The shell of a robotic mower has a large opening over its controls, and this part trims that opening. With x measured back from the rear axle and heights from the ground, it stands on the shell along an oval from x = -301 to 45 and y = ±102, at 170 mm height in front and 227 mm at the tail. The controls belong to the chassis: a deck at 184 mm, a dial of 35 mm radius at x = -162, and a stop button reaching back to x = 14 at the height of this part. The button's hinge and collar run on to x = 37, but no higher than 193 mm. The shell shifts 5 mm each way past them. Six screws come up from inside the shell, through the floors of six cups sunk into it, in which this part's bosses stand; a 2 mm lens strip is bonded across the front, and a badge of 16 x 84 mm lies on top just behind it. It takes sun, rain and knocks. Annual quantity: 30,000.

The frame hides the shell's cut edge and must never touch the controls. Its opening runs from x = -227 to 27 and y = ±57, so the button keeps 13 mm behind it, or 8 mm with the shell shifted. Its hinge and collar pass 11 mm below the frame's rear. The inner wall's upper edge ends at 191 mm or higher. In front this wall lies nearly flat, so its underside is 2.5 mm lower, at 188.5 mm. That is 4.5 mm above the deck, and rain and clippings can fall through.

ASA in 2.5 mm walls holds its black in the sun. The closed ring with outer and inner walls is stiff for its weight, and inside corners are blended so that a knock does not start a crack.

Six bosses hang underneath, so no screw shows. In front the top slopes at 7.7 degrees, and its front face gives the lens a seat. Ribs 0.5 mm high, at a pitch of 4.6 mm, break up the flat front field, and a pad of the same height carries the badge.

The part in CadQuery (millimetres):

```python
"""Top frame."""

import math
import cadquery as cq

DRAFT = 1.0
PILOT_3 = 2.3
BOSS_3 = 6.6
SKIN_WALL = 3.1
PANEL_GAP = 0.4
FRAME_BLEND = 1.5
STATIONS = [
    ((-388, 0, 66), (-383, 0, 75), (-375, 0, 131), (-301, 0, 170), 2),
    ((-384, 36, 66), (-379, 35, 75), (-372, 34, 131), (-300, 36, 171), 2),
    ((-377, 64, 66), (-372, 62, 75), (-366, 60, 133), (-297, 64, 172), 2),
    ((-371, 82, 66), (-366, 79, 75), (-360, 76, 135), (-291, 76, 175), 3),
    ((-352, 117, 67), (-347, 112, 76), (-341, 107, 138), (-277, 86, 182), 3),
    ((-319, 149, 68), (-315, 143, 79), (-311, 138, 143), (-255, 94, 190), 3),
    ((-275, 169, 70), (-273, 163, 82), (-272, 159, 149), (-228, 100, 195), 3),
    ((-222, 174, 73), (-221, 168, 83), (-222, 164, 156), (-197, 102, 200), 3),
    ((-181, 174, 77), (-184, 165, 86), (-185, 159, 164), (-171, 101, 203), 3),
    ((-158, 173, 92), (-161, 157, 97), (-161, 150, 173), (-150, 97, 207), 3),
    ((-138, 171, 128), (-141, 149, 126), (-141, 140, 186), (-132, 90, 210), 2),
    ((-116, 168, 171), (-121, 142, 169), (-118, 124, 199), (-111, 83, 213), 1),
    ((-80, 166, 203), (-85, 139, 198), (-81, 109, 208), (-78, 79, 216), 0.5),
    ((-25, 164, 221), (-26, 136, 216), (-26, 100, 217), (-28, 78, 220), 0),
    ((35, 164, 215), (32, 133, 218), (22, 97, 221), (10, 75, 223), 0),
    ((82, 161, 190), (74, 126, 206), (51, 88, 222), (32, 64, 225), 0),
    ((118, 142, 172), (104, 111, 193), (67, 71, 221), (41, 47, 226), 0.5),
    ((145, 101, 167), (125, 80, 188), (70, 46, 222), (44, 29, 227), 0.5),
    ((163, 52, 166), (135, 42, 187), (66, 22, 223), (45, 14, 227), 0.5),
    ((168, 0, 166), (138, 0, 187), (65, 0, 223), (45, 0, 227), 0.5),
]
PATCHES = (0, 3, 5, 7, 9, 11, 14, 17, 19)  # stations where the skin's faces meet
FRAME = [
    ((-296, 0), (-251, 0), (-227, 0, 191)),
    ((-295, 34), (-250, 26), (-227, 18, 191)),
    ((-291, 59), (-248, 47), (-225, 34, 191)),
    ((-285, 71), (-245, 58), (-223, 43, 191)),
    ((-272, 82), (-239, 66), (-219, 50, 191)),
    ((-252, 91), (-228, 72), (-212, 55, 191)),
    ((-227, 98), (-211, 75), (-200, 57, 192)),
    ((-197, 101), (-190, 76), (-184, 57, 194)),
    ((-171, 100), (-169, 75), (-167, 57, 195)),
    ((-150, 96), (-150, 73), (-150, 57, 196)),
    ((-132, 89), (-133, 70), (-133, 57, 197)),
    ((-111, 82), (-112, 67), (-112, 57, 198)),
    ((-78, 78), (-78, 65), (-78, 57, 200)),
    ((-28, 77), (-29, 65), (-30, 57, 202)),
    ((10, 74), (7, 63), (3, 55, 204)),
    ((31, 63), (25, 55), (19, 49, 205)),
    ((40, 46), (32, 41), (25, 37, 205)),
    ((43, 29), (34, 26), (27, 23, 205)),
    ((44, 14), (35, 13), (27, 11, 205)),
    ((44, 0), (35, 0), (27, 0, 205)),
]
FRAME_WALL, FRAME_PROUD, FRAME_RISE, DECK_CLEAR = 2.5, 1.5, 7.7, 3.5
FRAME_SLOPE = math.tan(math.radians(FRAME_RISE))
FRAME_TOP = cq.Plane(origin=(-296, 0, 188), xDir=(1, 0, FRAME_SLOPE), normal=(-FRAME_SLOPE, 0, 1))
GRILLE = [(5, 68, 26), (40, 85, 70), (86, 95, 2), (86, 80, 2), (42, 68, 24)]
GRILLE_PITCH, GRILLE_RIB, GRILLE_HIGH = 4.6, 2.8, 0.5
BADGE = [(13, 42, 1), (29, 40, 1)]
FRAME_SCREWS = [(1.9, 3.55), (7.4, 3.45), (13.1, 3.42)]
CUP_DEEP = 8


def lean(height, angle=DRAFT):
    return abs(height) * math.tan(math.radians(angle))


def raised(plane, height):
    """The same plane, moved along its normal."""
    return cq.Plane(origin=plane.origin + plane.zDir * height, xDir=plane.xDir, normal=plane.zDir)


def outline(plane, half):
    """A closed outline with rounded corners (u, v, radius), from its right half."""
    corners = [*half, *((u, -v, r) for u, v, r in reversed(half))]
    points = [cq.Vector(u, v, 0) for u, v, _ in corners]
    chain = cq.Workplane(plane)
    for k, p in enumerate(points):
        a, b = (points[k - 1] - p).normalized(), (points[(k + 1) % len(points)] - p).normalized()
        angle, r = a.getAngle(b) / 2, corners[k][2]
        start, end = p + a * (r / math.tan(angle)), p + b * (r / math.tan(angle))
        middle = p + (a + b).normalized() * (r / math.sin(angle) - r)
        chain = chain.lineTo(start.x, start.y) if k else chain.moveTo(start.x, start.y)
        chain = chain.threePointArc((middle.x, middle.y), (end.x, end.y))
    return chain.close()


def peg(d, z0, z1, at=(0, 0), angle=DRAFT):
    """A round boss or core pin that narrows by the draft from z0 to z1."""
    return cq.Solid.makeCone(d / 2, d / 2 - lean(z1 - z0, angle), abs(z1 - z0), cq.Vector(*at, z0), cq.Vector(0, 0, math.copysign(1, z1 - z0)))


def round_trip(half):
    """The points of a line on the right half from nose to tail, continued back along the left."""
    half = [cq.Vector(p) for p in half]
    return half + [cq.Vector(p.x, -p.y, p.z) for p in half[-2:0:-1]]


def station_steps():
    lines = [round_trip([s[k] for s in STATIONS]) for k in (0, 2)]
    steps = [0.0]
    for k in range(len(lines[0])):
        steps.append(steps[-1] + math.sqrt(sum((line[(k + 1) % len(line)] - line[k]).Length for line in lines)))
    return steps


STEPS = station_steps()


def step_at(station):
    """Negative stations lie on the left."""
    k = int(abs(station))
    return math.copysign(STEPS[k] + (abs(station) - k) * (STEPS[k + 1] - STEPS[k]), station) % STEPS[-1]


def closed_curve(points):
    """A closed curve that crosses the nose squarely."""
    slope = cq.Vector(0, points[1].y / STEPS[1], 0)
    return cq.Edge.makeSpline(points + points[:1], tangents=[slope, slope], parameters=STEPS, scale=False)._geomAdaptor()


def guide(half):
    """A fair line through one point a station, as a function of the station."""
    curve = closed_curve(round_trip(half))
    return lambda station: cq.Vector(curve.Value(step_at(station)))


def bezier(a, b, c, t):
    return a * (1 - t) ** 2 + b * (2 * t * (1 - t)) + c * t**2


def skin_guides():
    rows = []
    for station, (_, rim, wall) in zip(STATIONS, FRAME):
        foot = cq.Vector(station[3])
        deck = cq.Vector(*rim, foot.z) + cq.Vector(rim[0] - wall[0], rim[1] - wall[1], 0).normalized() * DECK_CLEAR
        rows.append((foot, deck))
    return [guide(line) for line in zip(*rows)]


FOOT_GUIDE, DECK_GUIDE = skin_guides()


def skin_at(station, level):
    """A point of the skin. Level 3 is the frame's foot, 4 the opening."""
    foot, deck = FOOT_GUIDE(station), DECK_GUIDE(station)
    return foot + (deck - foot) * (level - 3)


def skin_plane(station, level):
    """The plane that touches the skin there."""
    p = skin_at(station, level)
    normal = (skin_at(station, level + 0.01) - p).cross(skin_at(station + 0.01, level) - p)
    return cq.Plane(origin=p, normal=normal.normalized())


def up_to(solid, plane, depth):
    """A boss that ends inside the wall, a depth under the skin."""
    return solid.cut(cq.Workplane(raised(plane, -depth)).rect(900, 900).extrude(100).val())


def ring(points):
    """A closed line through such points, in lengths. All lines share their steps, so that the faces between them stay fair."""
    curve = closed_curve(points)
    closed = points + points[:1]
    ends = [k for k in range(len(closed)) if min(k, len(points) - k) in PATCHES]
    slopes = {k: cq.Vector(curve.DN(STEPS[k], 1)) for k in ends}
    return [cq.Edge.makeSpline(closed[a : b + 1], tangents=[slopes[a], slopes[b]], parameters=STEPS[a : b + 1], scale=False) for a, b in zip(ends, ends[1:])]


def along(line, k):
    return ((line[(k + 1) % len(line)] - line[k]).normalized() + (line[k] - line[k - 1]).normalized()).normalized()


def outward(line, k):
    return cq.Vector(0, 0, 1).cross(along(line, k)).normalized()


def sunk(lines, depth):
    """Lines that lie a depth under the faces between the given ones, mitred at the creases."""
    out = []
    for i, line in enumerate(lines):
        ways = [[(lines[j + 1][k] - lines[j][k]).cross(along(line, k)).normalized() for j in (i - 1, i) if 0 <= j < len(lines) - 1] for k in range(len(line))]
        out.append([p - (w[0] + w[-1]) * (depth / (1 + w[0].dot(w[-1]))) for p, w in zip(line, ways)])
    return out


def stripped(lines):
    return [[a, b] for a, b in zip(lines, lines[1:])]


def blended(strips, reaches):
    """The same strips, with the crease ahead of some of them rounded over a reach of each side."""
    strips = [list(strip) for strip in strips]
    for k, reach in sorted(reaches.items(), reverse=True):
        crease, sides = strips[k][0], []
        for toward in (strips[k - 1][-2], strips[k][1]):
            sides.append([p + (q - p) * min(reach / (q - p).cross(along(crease, i)).Length, 0.4) for i, (p, q) in enumerate(zip(crease, toward))])
        strips[k - 1][-1], strips[k][0] = sides
        crown = [bezier(a, p, b, 0.5) for a, p, b in zip(sides[0], crease, sides[1])]
        strips = strips[:k] + [[sides[0], crown, sides[1]]] + strips[k:]
    return strips


def lofted(strips):
    """Ruled faces between two lines, crowned ones through three."""
    faces = []
    for rings in ([ring(line) for line in strip] for strip in strips):
        if len(rings) == 2:
            faces += [cq.Face.makeRuledSurface(a, b) for a, b in zip(*rings)]
        else:
            faces += cq.Solid.makeLoft([cq.Wire.assembleEdges(edges) for edges in rings]).Faces()
    return faces


def wall_between(outer, inner):
    """The solid between an outer and an inner run of strips."""
    rims = [[outer[0][0], inner[0][0]], [outer[-1][-1], inner[-1][-1]]]
    return cq.Solid.makeSolid(cq.Shell.makeShell(lofted(outer + inner + rims)))


def frame_height(x, foot):
    return FRAME_TOP.origin.z + (x - FRAME_TOP.origin.x) * FRAME_SLOPE if x < -160 else foot + FRAME_PROUD


def frame_edge(k):
    """The outer (0) or inner (1) edge of the frame's top."""
    return [(*f[k], frame_height(f[k][0], s[3][2])) for s, f in zip(STATIONS, FRAME)]


def frame_strips():
    foot = round_trip([s[3] for s in STATIONS])
    lines = [foot, round_trip(frame_edge(0)), round_trip(frame_edge(1)), round_trip([f[2] for f in FRAME])]
    sole, inside = [p - cq.Vector(0, 0, SKIN_WALL - 2 * PANEL_GAP) for p in foot], sunk(lines, FRAME_WALL)
    inner_sole = [p - outward(foot, k) * (FRAME_WALL - PANEL_GAP) for k, p in enumerate(sole)]
    inner_edge = [p - outward(foot, k) * FRAME_WALL - cq.Vector(0, 0, FRAME_WALL) for k, p in enumerate(lines[1])]
    return stripped([sole, *lines]), blended(stripped([inner_sole, inner_edge, *inside[2:]]), {1: FRAME_BLEND, 2: FRAME_BLEND})


def panel_screws(places):
    """For each screw, left and right: the skin's plane over it, its place in the plan, and the height where its boss stands in its cup."""
    planes = [skin_plane(side * station, level) for station, level in places for side in (-1, 1)]
    return [(p, (p.origin.x, p.origin.y), round(p.origin.z - CUP_DEEP - 8 * math.hypot(p.zDir.x, p.zDir.y) - 1)) for p in planes]


def screw_boss(at, z, plane, depth):
    """A boss that hangs from a panel into its cup."""
    below = (plane.origin - cq.Vector(*at, z)).dot(plane.zDir) / plane.zDir.z
    boss = up_to(peg(BOSS_3 + lean(60), z + 30, z, at), plane, depth)
    return boss.cut(peg(PILOT_3, z, z + below - 2 * depth - 0.5, at, 0.5))


def frame_bosses():
    """Screw bosses underneath."""
    bosses = []
    for plane, at, z in panel_screws(FRAME_SCREWS):
        top = FRAME_TOP if at[0] < -120 else raised(plane, FRAME_PROUD)
        bosses.append(screw_boss(at, z, top, FRAME_WALL / 2))
    return bosses


def frame_field():
    """On top the ribbed field and the pad of the badge."""
    base = raised(FRAME_TOP, -GRILLE_HIGH)
    grille = outline(base, GRILLE).extrude(2 * GRILLE_HIGH)
    badge = outline(base, BADGE).offset2D(0.5).extrude(2 * GRILLE_HIGH)
    return (
        cq.Workplane(base)
        .rarray(1, GRILLE_PITCH, 1, 41)
        .rect(200, GRILLE_RIB)
        .extrude(2 * GRILLE_HIGH)
        .intersect(grille)
        .union(badge)
    )


frame = wall_between(*frame_strips()).clean()
frame = frame.fuse(*frame_bosses(), *frame_field().solids().vals())

result = cq.Workplane(obj=frame)
```
